One side of a press brake's back gauge needs a base for its ball screw and rail, light because the machine is near its forklift limit, 200 a year. With y to the rear from mid-travel and z up from the screw's axis, it stands upright on six machined pads, 50 mm square with M10 threads behind, at y = -385, 0 and 385, z = 52 and -45; it carries a rail bar, 850 x 40 mm, centred at z = 90, screw bearings at y = -436 to -410 and 410 to 445, with M8 screws reaching 14 mm past their feet at y = -423, 418 and 437, z = ±35, and two switches on M4 screws at y = ±324 and ±344, z = -46. The screw's axis runs 34 mm off the base, its nut housing is 56 mm thick and 72 mm high, and it pushes with 3.8 kN, at its peak 5.7 kN, amid dust and scale.

Screw and rail must run parallel, so both sit on one plate. It is S235, laser cut to 900 x 185 mm, and is faced, drilled and tapped only after the rail bar is welded on, when the weld can no longer pull it out of true.

At 15 mm thickness it gives the bearings' M8 screws their 14 mm of thread. It ends 5 mm beyond the rear bearing, and its upper edge leaves 15 mm above the rail bar for a weld.

The six M10 heads are sunk 10 mm, flush with the face, and 5 mm of plate stays under them. The nut housing passes only 6 mm off the plate, and a head standing proud in the lower row would miss its edge by just 1 mm.

Two windows of 265 x 90 mm with 25 mm corners lie between the pads and take out about 5.5 kg. Four M4 threads, 10 mm deep, hold the switches.

CAD program (build123d, mm):

```python
"""Right rail bed."""

import math
from build123d import *

GAUGE_TRAVEL = 600
G14, G38, G1, UNF78 = 13.16, 16.66, 33.25, 22.23
RAIL_BED_L = 900
RAIL_BED_Z = (-60, 125)
RAIL_BED_T = 15
RAIL_BED_BOLTS = [(y, z) for y in (-385, 0, 385) for z in (52, -45)]
RAIL_BED_WINDOW = ((35, 300), (-35, 55), 25)
SCREW_HALF = 410
NUT_BOSS = 30
SUPPORT_BOLT = 35
BK_ROWS = (8, 27)
BF_ROW = 13
SENSOR_Z = -46
SENSOR_BOLT = 10
SENSOR_FACE = 8
SENSOR_Y = GAUGE_TRAVEL / 2 + NUT_BOSS + SENSOR_FACE / 2  # the nut housing's edge reaches the face at the end of the travel, and covers it before the buffer
SUPPORT_BOLTS = [(y, z) for y in (-SCREW_HALF - BF_ROW, *(SCREW_HALF + row for row in BK_ROWS)) for z in (-SUPPORT_BOLT, SUPPORT_BOLT)]
SENSOR_BOLTS = [(s * SENSOR_Y + y, SENSOR_Z) for s in (-1, 1) for y in (-SENSOR_BOLT, SENSOR_BOLT)]
PITCH = {3: 0.5, 4: 0.7, 5: 0.8, 6: 1, 8: 1.25, 10: 1.5, 12: 1.75, 16: 2, 20: 2.5, G14: 1.337, G38: 1.337, G1: 2.309, UNF78: 1.814}
CORE = {3: 2.5, 4: 3.3, 5: 4.2, 6: 5, 8: 6.8, 10: 8.5, 12: 10.2, 16: 14, 20: 17.5, G14: 11.8, G38: 15.25, G1: 30.75, UNF78: 20.5}  # tap drills
CLEAR = {3: 3.4, 4: 4.5, 5: 5.5, 6: 6.6, 8: 9, 10: 11, 12: 13.5, 16: 17.5, 20: 22}
CAP_HEAD = {3: (5.5, 2.5), 4: (7, 3), 5: (8.5, 4), 6: (10, 5), 8: (13, 6), 10: (16, 8), 12: (18, 10), 16: (24, 14), 20: (30, 17)}  # head, key
SUNK = {  # depths of the counterbores
    "Slide screw": 16, "Dog bar screw": 15, "Gland screw": 11, "Manifold screw": 15, "Main valve screw": 50, "Relief valve screw": 10, "Prefill screw": 12,
    "Pipe clamp screw": 8, "Rail bed screw": 10, "Support screw": 9, "Carriage screw": 8.5, "Sleeve screw": 17, "Finger screw": 10,
    "Holding valve screw": 6.5, "Leaf screw": 5.5, "Interlock screw": 20, "Lifting screw": 16.5, "Seat screw": 8}
X = Vector(1, 0, 0)
CUT = Mode.SUBTRACT


def facing(at, way, across=None):
    """A place whose z points along way."""
    return Plane(at, x_dir=across, z_dir=way).location


def both(half):
    return (-half, half)


def oblong(us, vs, r=0):
    return [(us[0], vs[0], r), (us[1], vs[0], r), (us[1], vs[1], r), (us[0], vs[1], r)]


def at_x(x, spots):
    return [(x, y, z) for y, z in spots]


def rounded_path(points, radii, closed):
    """Straight lines through points, with an arc at each corner that has a radius."""
    ends, arcs = [], []
    for k, (p, r) in enumerate(zip(points, radii)):
        if not r:
            ends.append((p, p))
            arcs.append([])
            continue
        back, on = (points[k - 1] - p).normalized(), (points[(k + 1) % len(points)] - p).normalized()
        half = math.acos(back.dot(on)) / 2
        ends.append((p + back * (r / math.tan(half)), p + on * (r / math.tan(half))))
        arcs.append([Edge.make_three_point_arc(ends[k][0], p + (back + on).normalized() * (r / math.sin(half) - r), ends[k][1])])
    edges = []
    for k in range(len(points) - (not closed)):
        a, b = ends[k][1], ends[(k + 1) % len(points)][0]
        edges += arcs[k] + ([Edge.make_line(a, b)] if (b - a).length > 1e-6 else [])
    return Wire(edges)


def outline(spots):
    """A sketch from corners (u, v) or (u, v, radius)."""
    return Face(rounded_path([Vector(*s[:2]) for s in spots], [s[2] if len(s) > 2 else 0 for s in spots], True))


def prism(plane, spots, span, mode=Mode.ADD):
    extrude(plane.offset(span[0]) * outline(spots), span[1] - span[0], dir=plane.z_dir, mode=mode)


def along_x(spots, span, mode=Mode.ADD):
    """Extrudes a (y, z) outline."""
    prism(Plane.YZ, spots, span, mode)


def along_z(spots, span, mode=Mode.ADD):
    """Extrudes an (x, y) outline."""
    prism(Plane.XY, spots, span, mode)


def block(xs, ys, zs, mode=Mode.ADD):
    along_z(oblong(xs, ys), sorted(zs), mode)


def bosses(points, way, d, length, mode=Mode.ADD):
    with Locations(*[facing(p, way) for p in points]):
        Cylinder(d / 2, length, align=(Align.CENTER, Align.CENTER, Align.MIN), mode=mode)


def drill(points, way, d, depth):
    bosses(points, way, d, depth, CUT)


def tap(points, way, d, depth):
    """Blind tapped holes; the core hole runs two pitches on."""
    drill(points, way, CORE[d], depth + 2 * PITCH[d])
    drill(points, way, d, depth)


def counterbore(points, way, d, depth, sunk):
    """Clearance holes for socket cap screws."""
    drill(points, way, CLEAR[d], depth)
    drill(points, way, CAP_HEAD[d][0] + (1 if d < 12 else 2), sunk)


sensors = True

(near, far), zs, r = RAIL_BED_WINDOW
with BuildPart() as part:
    block((0, RAIL_BED_T), both(RAIL_BED_L / 2), RAIL_BED_Z)
    for ys in ((-far, -near), (near, far)):
        along_x(oblong(ys, zs, r), (0, RAIL_BED_T), CUT)
    counterbore(at_x(0, RAIL_BED_BOLTS), X, 10, RAIL_BED_T, SUNK["Rail bed screw"])
    drill(at_x(0, SUPPORT_BOLTS), X, 8, RAIL_BED_T)
    if sensors:
        tap(at_x(0, SENSOR_BOLTS), X, 4, 10)

result = part.part
```
